In a carrying exoskeleton, the whole load reaches the wearer's pelvis through one plate inside the lumbar pad. Please design that plate. Take the hip joint's height on the centre line as datum, x across and y up.

- The joint's clevis bolts on from behind with four M5 screws at x ±6.5, y ±8.
- The belt bolts on from behind with four M4 screws at x ±34, y −5 and −71.
- Nobody can reach the front to hold a nut.
- The plate slides up into a foam pocket 122 mm wide and 6 mm deep, with 12 mm corners and its top at y 60. The pocket is open at the pad's foot, y −119.

In a shock the joint, 27 mm behind the plate, brings 500 N down and 210 N to the rear. The pad is worn all day, so weight counts. It works indoors, against sweat-damp cloth. We build 50 a year.

The rearward load presses the plate on to the belt. The downward one makes 500 × 0.027 = 13.5 N m. Over the 66 mm between the belt's two screw rows, that is a pull of about 200 N on a row, or 100 N a screw.

I cut the plate from 3 mm 6061-T6 sheet, tumble it and powder coat it against sweat. Clinch nuts give threads that need no holding: holes of 6.4 mm for M5 and 5.4 mm for M4. Their heads stand 2 mm proud, so plate and nuts take 5 of the pocket's 6 mm.

The outline is 120 × 140 mm, which leaves 1 mm a side to slide in, with 12 mm corners to match the pocket. Four windows of 34 × 46 mm save weight. Between them stay a 36 mm upright web in front of the clevis and a 20 mm cross web that holds the upper belt screws. The windows' 8 mm corners avoid sharp notches.

The model, in OpenSCAD:

```openscad
// Lumbar plate. Flat in XY, seen from the wearer; the origin is at the hip joint's height.

$fn = 96;

SIDES = [-1, 1];  // right, left
CLINCH_HOLE = [[4, 5.4], [5, 6.4]];  // screw size, hole diameter
STRUT_LEAN = 15;
STRUT_Z = 441;
HIP_X = 18;
HIP_DROP = 216;
HIP_Z = STRUT_Z + HIP_X * sin(STRUT_LEAN) - HIP_DROP * cos(STRUT_LEAN);
CLEVIS_SCREWS = [for (y = [-6.5, 6.5], z = [-8, 8]) [y, z]];
PLATE_THICK = 3;
PLATE_WIDTH = 120;
PLATE_HEIGHT = 140;
LUMBAR_Z = 226;
BELT_SCREWS = [for (y = [-34, 34], z = [166, 232]) [y, z]];

module rounded_rectangle(width, height, radius) {
    offset(r = radius)
        square([width - 2 * radius, height - 2 * radius], center = true);
}

module plate() {
    linear_extrude(height = PLATE_THICK)
        difference() {
            translate([0, LUMBAR_Z - HIP_Z])
                rounded_rectangle(PLATE_WIDTH, PLATE_HEIGHT, 12);
            for (side = SIDES, y = [28, -38])
                translate([side * 35, y])
                    rounded_rectangle(34, 46, 8);
            for (p = CLEVIS_SCREWS)
                translate(p)
                    circle(d = lookup(5, CLINCH_HOLE));
            for (p = BELT_SCREWS)
                translate([p[0], p[1] - HIP_Z])
                    circle(d = lookup(4, CLINCH_HOLE));
        }
}

plate();
```
